- Cushions the end of a drone's landing skid on stones and hard ground.
- Fits on an 18 mm round tube, over the stretch from 132 to 287 mm from the skid's middle. A clamp stands at the inner end, a hard plug with a 28 mm rim closes the outer.
- The clamp reaches 12.3 mm from the tube's axis and should not touch flat ground.
- Four share a standing weight of 27 kg, about 66 N each.
- Pushed on by hand, and replaced when worn.
- 1,200 a year.

This is a wearing part, so it should cost next to nothing. Extruded foam tube, cut to length, needs no mould and no finishing.

The length is 155 mm, which fills the stretch between clamp and plug, so the sleeve can't creep along the skid. The bore is 17.6 mm. Stretched over the 18 mm tube, it grips without glue and can still be pulled off.

At 30 mm outside, the foam reaches 15 mm from the tube's axis. That is 2.7 mm more than the clamp, so on flat ground the uncompressed sleeve touches first. A hard landing can close that gap for a moment. The wall left to give way is 6.2 mm thick.

The plug spoils this on flat ground. Its rim reaches 14 mm from the axis, so it lands once the foam has sunk 1 mm. So the plug's designer is asked to bring the rim down to 24 mm. It then reaches 12 mm from the axis, 0.3 mm less than the clamp, and leaves the foam its full 2.7 mm. It still covers 3 mm of the foam's end all round, which holds the sleeve. The sleeve is drawn for that rim and needs no other shape.

The foam must also be firm enough to stand on. Sunk by 2.7 mm, it bears on a strip about 17 mm wide and 155 mm long, where 66 N make 25 kPa. A foam that takes at least 35 kPa to squeeze by a quarter keeps the clamp off the ground while the drone stands.

The part in build123d (millimetres):

```python
"""Skid sleeve. z runs outward along the tube's axis; z = 0 is the inner end, 132 mm from the skid's middle."""

from math import radians, tan
from build123d import *

SLEEVE_OD = 30
SLEEVE_BORE = 17.6
SLEEVE_L = 155
TEE_BOLT_HOLE = 3.1
X = Vector(1, 0, 0)
CUT = Mode.SUBTRACT


def slope(angle):
    return tan(radians(angle))


def boss(at, way, d, length, draft=0, mode=Mode.ADD):
    """A cylinder from a point, or from each of a list of points, along a direction; with draft it narrows on the way."""
    base = (Align.CENTER, Align.CENTER, Align.MIN)
    with Locations(*[Plane(point, z_dir=way) for point in (at if isinstance(at, list) else [at])]):
        if draft:
            Cone(d / 2, d / 2 - length * slope(draft), length, align=base, mode=mode)
        else:
            Cylinder(d / 2, length, align=base, mode=mode)


def hole(at, way, d, depth, draft=0):
    boss(at, way, d, depth, draft, CUT)


d = SLEEVE_OD
wall = (SLEEVE_OD - SLEEVE_BORE) / 2
length = SLEEVE_L
cross_holes = ()
cross_d = TEE_BOLT_HOLE

with BuildPart() as tube:
    with BuildSketch():
        Circle(d / 2)
        Circle(d / 2 - wall, mode=CUT)
    extrude(amount=length)
    for z in cross_holes:
        hole((-d / 2, 0, z), X, cross_d, d)

result = tube.part
```
